We need the structural top of the robot's base, 500 a year, for dry indoor use. Datum: floor under the robot's middle; x sideways, y back, z up, in mm.

- Below: four posts with M6 threads at (±178, -117) and (±178, 129); their length will follow your part.
- Above: four M4 shell posts stand at z 239, at (±145, ±120).
- Sides: two uprights, leaning back 8.5 degrees, with inner faces at x ±195.5. Each foot centres on y -15, z 207 and has four M6 screws on 21 x 29 (29 along the lean), two 4 mm dowels 27 apart, which press into your part, and an 18 mm cable hole.
- Front: a depth camera, 70 x 20, seated at y -208, z 230, faces forward and 45 degrees up; two M3 screws, 45 apart.
- A 332 x 190 board tray, its corners rounded to 10 mm, and a 190 x 240 battery shelf must lift out through the middle.

A push on the head brings 53 N m to each foot, about the x axis.

The uprights need vertical faces, the posts a level one and the camera a sloping one. One folded sheet gives all three without welding: 4 mm S235, laser cut and bent.

The side flanges stand 391 mm apart over their outer faces, so the feet bolt on from outside. The 53 N m puts 53 / (4 x 0.0179 m) = 740 N on each M6 screw, which clamp friction can hold. Holes of 8.7 mm take clinched nuts, as there is no room for a spanner behind. The upper two in each flange end 3.6 and 6.7 mm from the start of the bend, less than twice the sheet's thickness, and bending would pull them oval. So they are laser cut at 6 mm and drilled to 8.7 mm after bending. The dowel holes are cut undersize too, and reamed to 4 H7. The flanges are 57 mm deep at the feet, which leaves about 5 mm under the lowest holes, and taper to 26 mm at the ends.

The hatch is a cross: 336 x 196 for the board tray and 200 x 248 for the shelf. That keeps metal in the corners, where the posts stand. An 80 mm wide tongue runs forward and bends down 45 degrees to seat the camera.

The model, in CadQuery:

```python
"""Deck. Here z 0 is its top face, which lies 239 mm above the floor; x and y are the robot's."""

import math
import cadquery as cq

CLEAR = {3: 3.4, 4: 4.5, 5: 5.5, 6: 6.6, 8: 9}
CLINCH = {4: (5.4, 7.9, 2), 6: (8.7, 11, 4)}  # shank, body, height of a self-clinching nut
DOWEL_D = 4
BASE_W = 454
BASE_L = 496
BEZEL_AT = (0, -219, 241)
BEZEL_TILT = 45
HATCH_WIDE = (336, 196)
HATCH_LONG = (200, 248)
CASTER_X = 145
CASTER_ROWS = (-160, 172)
POST_X = 178
POST_SET = 43
DECK_T, DECK_TOP, DECK_L, DECK_SKIRT, DECK_TONGUE = 4, 239, 320, 57, 80
CAMERA, CAMERA_BACK, CAMERA_HOLES = (70, 20, 12), 15.5, 45
LEAN = 8.5
FRAME_FOOT = -46
TUBE = (20, 40, 2)
TUBE_X = 205.5
FOOT_Y_MID = 209.5
FOOT_BOLTS = (21, 29)
FOOT_DOWEL = 13.5
FOOT_WAY = 18
TRAY_POSTS = (290, 240)


def sin(angle):
    return math.sin(math.radians(angle))


def cos(angle):
    return math.cos(math.radians(angle))


def tan(angle):
    return math.tan(math.radians(angle))


def leaning(origin, angle):
    """A plane that faces the front and leans back by the angle."""
    return cq.Plane(origin=origin, xDir=(1, 0, 0), normal=(0, -cos(angle), sin(angle)))


FRAME = leaning((0, FRAME_FOOT, -DECK_TOP), LEAN)
FACET = leaning((BEZEL_AT[0], BEZEL_AT[1], BEZEL_AT[2] - DECK_TOP), BEZEL_TILT)


def corners(size, x=0.0, y=0.0):
    return [(x + i * size[0] / 2, y + j * size[1] / 2) for i in (-1, 1) for j in (-1, 1)]


def both_sides(points):
    return [(s * x, y) for s in (-1, 1) for x, y in points]


def holes(points, d, plane="XY", depth=BASE_L):
    """Through holes, or holes that reach depth to each side of the plane."""
    return cq.Workplane(plane).pushPoints(points).circle(d / 2).extrude(depth, both=True)


CASTERS = [(s * CASTER_X, y) for s in (-1, 1) for y in CASTER_ROWS]
POSTS = [(math.copysign(POST_X, x), y - math.copysign(POST_SET, y)) for x, y in CASTERS]
FLANGE_X = TUBE_X - TUBE[0] / 2
FOOT_HOLES, FOOT_DOWELS = corners(FOOT_BOLTS, 0, FOOT_Y_MID), both_sides([(FOOT_DOWEL, FOOT_Y_MID)])
ACROSS_FRAME = cq.Plane(origin=FRAME.origin, xDir=FRAME.zDir * -1, normal=(1, 0, 0))
CAMERA_SEAT = leaning(FACET.toWorldCoords((0, 0, -CAMERA_BACK)), BEZEL_TILT)


def knee(depth):
    """Where the tongue bends, at this depth below its outer face."""
    p = CAMERA_SEAT.toWorldCoords((0, 0, -depth))
    return (p.y + (-depth - p.z) / tan(BEZEL_TILT), -depth)


# the top with its two side flanges
floor = cq.Workplane("XY", origin=(0, 0, -DECK_SKIRT))
inside = (
    floor.box(2 * (FLANGE_X - DECK_T), DECK_L, DECK_SKIRT - DECK_T, centered=(True, True, False))
    .edges("|Y and >Z")
    .fillet(DECK_T)
)
deck = (
    floor.box(2 * FLANGE_X, DECK_L, DECK_SKIRT, centered=(True, True, False))
    .edges("|Y and >Z")
    .fillet(2 * DECK_T)
    .cut(inside)
)

foot = FRAME.toWorldCoords((0, FOOT_Y_MID, 0)).y
flange = (
    cq.Workplane("YZ", origin=(-BASE_W, 0, 0))
    .polyline([
        (foot - 45, -DECK_SKIRT), (foot + 45, -DECK_SKIRT), (DECK_L / 2, -26),
        (DECK_L / 2, 5), (-DECK_L / 2, 5), (-DECK_L / 2, -26),
    ])
    .close()
    .extrude(2 * BASE_W)
    .edges("|X").edges(">>Z[1]").fillet(6)
    .edges("|X and <Z").fillet(10)
)
deck = deck.intersect(flange)

# the tongue that carries the camera
outer, inner = knee(0), knee(DECK_T)
tip = [CAMERA_SEAT.toWorldCoords((0, -CAMERA[1] / 2, z)) for z in (0, -DECK_T)]
tongue = (
    cq.Workplane("YZ", origin=(-DECK_TONGUE / 2, 0, 0))
    .polyline([(-DECK_L / 2, 0), outer, *[(p.y, p.z) for p in tip], inner, (-DECK_L / 2, -DECK_T)])
    .close()
    .extrude(DECK_TONGUE)
    .edges("|X").edges(cq.selectors.NearestToPointSelector((0, *outer))).fillet(2 * DECK_T)
    .edges("|X").edges(cq.selectors.NearestToPointSelector((0, *inner))).fillet(DECK_T)
)
deck = deck.union(tongue)

hatch_opening = (
    cq.Workplane("XY")
    .box(*HATCH_WIDE, 2 * DECK_T)
    .union(cq.Workplane("XY").box(*HATCH_LONG, 2 * DECK_T))
    .edges("|Z")
    .fillet(10)
)

result = (
    deck.cut(hatch_opening)
    .cut(holes(POSTS, CLEAR[6], depth=DECK_T))
    .cut(holes(corners(TRAY_POSTS), CLEAR[4], depth=DECK_T))
    .cut(holes(FOOT_HOLES, CLINCH[6][0], ACROSS_FRAME))
    .cut(holes(FOOT_DOWELS, DOWEL_D, ACROSS_FRAME))
    .cut(holes([(0, FOOT_Y_MID)], FOOT_WAY, ACROSS_FRAME))
    .cut(holes(both_sides([(CAMERA_HOLES / 2, 0)]), CLEAR[3], CAMERA_SEAT, DECK_T))
)
```
